- Holds the gears of an arm's base joint in its housing, so that the drive can be built and run in outside.
- Datum: the cross shaft's height on the tube's axis; z toward the tube, y toward the output, x across.
- Cross shaft: a 4 × 16 mm pin along y at x = −4.5, z = 0. Its gears and shim fill y = −7.8 to 3.45; the largest, a 21.6 mm bevel wheel, lies below y = −2.6.
- Bevel pinion: along z at x = −4.5, y = 0.8, up to 14 mm across. Its 21 mm bearing spans z = 11.9 to 18.9 and must also centre the motor's plate.
- Motor's plate: held to the frame by two M2 screws at (−1.5, 13.6) and (−2, −13.5), which reach 3 mm in, and clocked by a 2 × 6 mm dowel at (11.5, −5).
- Housing: 36 mm socket, floor at z = 6.9, two M2 holes at (11, 6) and (3.8, −13.2). A 2 mm key pin stands on the floor at (0, 16.95), up to z = 10.2. Under the floor, a 24 mm recess round the bevel pinion's axis reaches z = 5.2, and a gear pocket, y = −11.1 to 6.9, reaches z = −3.4, and deeper where the gears turn. The tube, 32 mm inside, presses in from z = 8.4.
- Leads pass near (−11, −13).
- Tooth loads on the pin: 770 and 420 N across, 170 N toward −y.
- 300 a year.

Both gear axes must keep their places under load, so one piece holds the pinion's bearing and both ends of the pin. It is milled from a turned 7075-T6 blank.

A 1.5 mm flange lies between socket floor and tube end. The 31.8 mm body behind it fits inside the tube and stops at z = 17.9, so 1 mm of the bearing stands out to centre the motor's plate.

Two cheeks, 3 mm thick, carry the pin above and below the gears. The 16 mm pin fills 2.35 mm of each eye, 0.4 mm of that with its chamfer. If the whole 1.2 kN fell on one eye, it would bear 1,200 / (4 × 1.95) = 154 MPa, under a third of the alloy's 500 MPa yield. The lower cheek takes the thrust. At its 10.7 mm wide root that is 170 × 6.9 / 16 = 73 MPa.

The bevel wheel's rim reaches z = 10.8, past the frame's face, so a window 5.7 mm high is cut to z = 11.1. A notch in the edge passes the leads.

The part in CadQuery (millimetres):

```python
"""Yaw frame."""

import math
import cadquery as cq


def sin(degrees):
    return math.sin(math.radians(degrees))


def cos(degrees):
    return math.cos(math.radians(degrees))


def polar(radius, degrees, centre=(0, 0)):
    return centre[0] + radius * cos(degrees), centre[1] + radius * sin(degrees)


TUBE_D = 36
TUBE_BORE = 32
LEAD_IN = 0.3
PITCH = {1.6: 0.35, 2: 0.4, 2.5: 0.45, 3: 0.5, 4: 0.7, 6: 1}
CLEAR = {1.6: 1.8, 2: 2.2, 2.5: 2.7, 3: 3.4, 5: 5.5}
REAM_PAST = 0.8  # a reamed blind hole is drilled this much deeper
TIGHT = 0.02  # the undersize of the hole that the dowel is pressed into
TUBE_LAND = TUBE_D - 0.05
KEY_PIN = (2, 6)
KEY_AT = (0, 16.95)
KEY_SLOT = (2.03, 4.2)
PINION_BEARING = (12, 21, 7, 14.9)
LAY_SIDE, APEX_Z = -4.5, 0.8  # the motor's axis meets the lay shaft's in the bevel pair's apex
MOTOR_AT = (LAY_SIDE, APEX_Z)
LAY_ENDS = (-7.5, 3.45)
LAY_PIN = (4, 16)
LAY_SHIM = (4, 8, 0.3)  # sets the bevel pair's backlash, and takes the wheel's 170 N of thrust to the lower cheek
PINION_TOE = 7
PINION_HEEL = 11.1
PINION_FLANGE = 14
PINION_SHOULDER = 11.9
PINION_END = PINION_SHOULDER + PINION_BEARING[2]
YAW_FLOOR = 6.9
FRAME_FLANGE = 1.5
FRAME_BACK = PINION_END - 1
BOSS_D, HOOD_Z = 23.4, 5.5  # a round hood stands on the frame's face over the pinion's end, and carries the upper cheek
RING_RELIEF = (16.6, 0.3)  # keeps the frame off the bearing's inner ring
FRAME_BORES = [(11.6, PINION_TOE - 0.4), (PINION_FLANGE + 0.8, 8.2), (RING_RELIEF[0], PINION_SHOULDER - RING_RELIEF[1]), (PINION_BEARING[1], PINION_SHOULDER)]  # diameter, floor
CHEEK_T, CHEEK_END_R, CHEEK_EYE = 3, 3, LAY_PIN[0] + 0.02  # the pin is held by retaining compound, so the eyes carry no hoop stress
LOWER_CHEEK, UPPER_CHEEK, LOWER_ROOT, UPPER_ROOT = LAY_ENDS[0] - LAY_SHIM[2] - CHEEK_T, LAY_ENDS[1] + 0.05, (3.2, 7.5), (4.5, 4.5)  # their undersides; their roots' widths to either side of the pin
WHEEL_WINDOW = (18.2, 5.7)  # room for the bevel wheel's rim, which reaches past the frame's face
WINDOW_Z = LOWER_CHEEK + CHEEK_T + WHEEL_WINDOW[1] / 2
FRAME_SCREWS, MOUNT_SCREWS, FRAME_DOWEL_AT = [(11, 6), (3.8, -13.2)], [(-1.5, 13.6), (-2, -13.5)], (11.5, -5)
MOUNT_TAP = 3.7
FRAME_DOWEL = (2, 6)
FRAME_DOWEL_SUNK = 3
WIRE_NOTCH, NOTCH_R = [(-11.5, -10.7), (-7.5, -13.4), (-9.5, -17), (-14.5, -13.5)], 2  # centres of its round corners
MOUNT_D = TUBE_BORE - 0.2


def bore(points, d, depth):
    """Plugs to cut from the frame's back."""
    return cq.Workplane("XY", origin=(0, 0, FRAME_BACK)).pushPoints(points).circle(d / 2).extrude(-depth)


def core_depth(size, depth):
    return depth + 1.5 * PITCH[size] + 0.05


def tapped(points, size, depth):
    return bore(points, size, depth).union(bore(points, size - PITCH[size], core_depth(size, depth)))


def reamed(points, d, depth, under=0):
    return bore(points, d - under, depth).union(bore(points, d - 0.2, depth + REAM_PAST))


def cheek(underside, root, widths):
    """An eye for the lay pin, with flanks that run from its round end to its root."""
    left, right = (math.degrees(math.atan2(root, width) - math.acos(CHEEK_END_R / math.hypot(root, width))) for width in widths)
    return (
        cq.Workplane("XZ", origin=(LAY_SIDE, underside + CHEEK_T, 0))
        .moveTo(*polar(CHEEK_END_R, right))
        .lineTo(widths[1], root)
        .lineTo(-widths[0], root)
        .lineTo(*polar(CHEEK_END_R, 180 - left))
        .threePointArc((0, -CHEEK_END_R), polar(CHEEK_END_R, right))
        .close()
        .moveTo(0, 0)
        .circle(CHEEK_EYE / 2)
        .extrude(CHEEK_T)
    )


floor = YAW_FLOOR

frame = (
    cq.Workplane("XY", origin=(0, 0, floor))
    .circle(TUBE_LAND / 2)
    .extrude(FRAME_FLANGE)
    .faces("<Z")
    .edges()
    .chamfer(0.3)
    .faces(">Z")
    .workplane()
    .circle(MOUNT_D / 2)
    .extrude(FRAME_BACK - floor - FRAME_FLANGE)
    .faces(">Z")
    .edges()
    .chamfer(0.3)
)

hood = (
    cq.Workplane("XY", origin=(*MOTOR_AT, HOOD_Z))
    .circle(BOSS_D / 2)
    .extrude(floor - HOOD_Z)
    .intersect(
        cq.Workplane("XY", origin=(0, UPPER_CHEEK, 0))
        .box(TUBE_D, TUBE_D, TUBE_D, centered=(True, False, True))
    )
)
window = (
    cq.Workplane("XY", origin=(LAY_SIDE, WINDOW_Z, floor))
    .slot2D(*WHEEL_WINDOW)
    .extrude(PINION_HEEL - floor)
)
frame = (
    frame.union(hood)
    .cut(window)
    .union(cheek(LOWER_CHEEK, floor, LOWER_ROOT))
    .union(cheek(UPPER_CHEEK, HOOD_Z, UPPER_ROOT))
)

wire_notch = cq.Workplane("XY").polyline(WIRE_NOTCH).close().offset2D(NOTCH_R).extrude(FRAME_BACK)
key_slot = (
    cq.Workplane("XY", origin=(0, KEY_AT[1] + KEY_PIN[0], 0))
    .slot2D(2 * KEY_PIN[0] + KEY_SLOT[0], KEY_SLOT[0], 90)
    .extrude(floor + FRAME_FLANGE)
)
frame = frame.cut(wire_notch).cut(key_slot)

for d, depth in FRAME_BORES:
    frame = frame.cut(bore([MOTOR_AT], d, FRAME_BACK - depth))
lead_in = cq.Solid.makeCone(
    PINION_BEARING[1] / 2,
    PINION_BEARING[1] / 2 + LEAD_IN,
    LEAD_IN,
    pnt=cq.Vector(*MOTOR_AT, FRAME_BACK - LEAD_IN),
)

result = (
    frame.cut(cq.Workplane(obj=lead_in))
    .cut(bore(FRAME_SCREWS, CLEAR[2], FRAME_BACK - floor))
    .cut(tapped(MOUNT_SCREWS, 2, MOUNT_TAP))
    .cut(reamed([FRAME_DOWEL_AT], FRAME_DOWEL[0], FRAME_DOWEL_SUNK, TIGHT))
)
```
